Needed: 9,000 a year of a feed-through terminal that carries 32 A from house wiring above an insulating floor to the wiring of a voltage stabiliser below it. Datum: the floor's upper face.

- The floor is plastic, 2.5 mm thick, with a 6.4 mm hole. Round the hole is a hexagonal pocket, 10.3 across flats, whose rim stands 3 mm above the datum.
- Above: up to two cable lugs with 6.4 mm holes, 5 mm thick together, under a 1.5 mm conical washer and a 5.2 mm M6 nut. A steel cover lies 24.8 mm above the datum.
- Below: one washer and nut of the same sizes hold the terminal in the floor. Then come two 0.8 mm lugs with washer and nut, and two more with another washer and nut.
- Installers tighten the upper nut with only one spanner.
- No current joint may be clamped through the plastic.
- Indoors, up to 40 °C outside the case.

One spanner above means that the stud must hold itself against turning, so it carries a hexagon, 10 across flats, that drops into the pocket. I turn it from hexagon bar. C360 brass cuts freely, conducts and doesn't rust.

The hexagon is 6 mm high. Half stands above the pocket's rim, so the house lugs lie on brass and not on plastic. Below, the first nut grips the floor, and the lugs are clamped between nuts, again metal to metal.

The upper end is 13 long: 5 of lugs, 1.5 of washer and 5.2 of nut make 11.7. Its tip is 19 above the datum, well under the cover. The lower end is 27 long: the floor, four lugs and three sets of washer and nut take 2.5 + 3.2 + 20.1 = 25.8.

At each shoulder a relief, 4.6 in diameter and 1.5 long, lets the M6 thread run out. It is the narrowest section: 32 / 16.6 = 1.9 A/mm².

The model, in OpenSCAD:

```openscad
// Terminal stud. M6, for lugs with a 6.4 hole.

$fn = 96;

d = 6;
across = 10;
collar = 6;
above = 13;
below = 27;
stud_chamfer = 0.7;

// of a thread at a shoulder: diameter, length
relief_d = 4.6;
relief_l = 1.5;

module stud() {
    top = collar + above;
    rotate_extrude()
        polygon([
            [0, -below],
            [d / 2 - stud_chamfer, -below],
            [d / 2, -below + stud_chamfer],
            [d / 2, -relief_l],
            [relief_d / 2, -relief_l],
            [relief_d / 2, collar + relief_l],
            [d / 2, collar + relief_l],
            [d / 2, top - stud_chamfer],
            [d / 2 - stud_chamfer, top],
            [0, top]
        ]);
}

union() {
    stud();
    cylinder(r = across / 2 / cos(30), h = collar, $fn = 6);
}
```
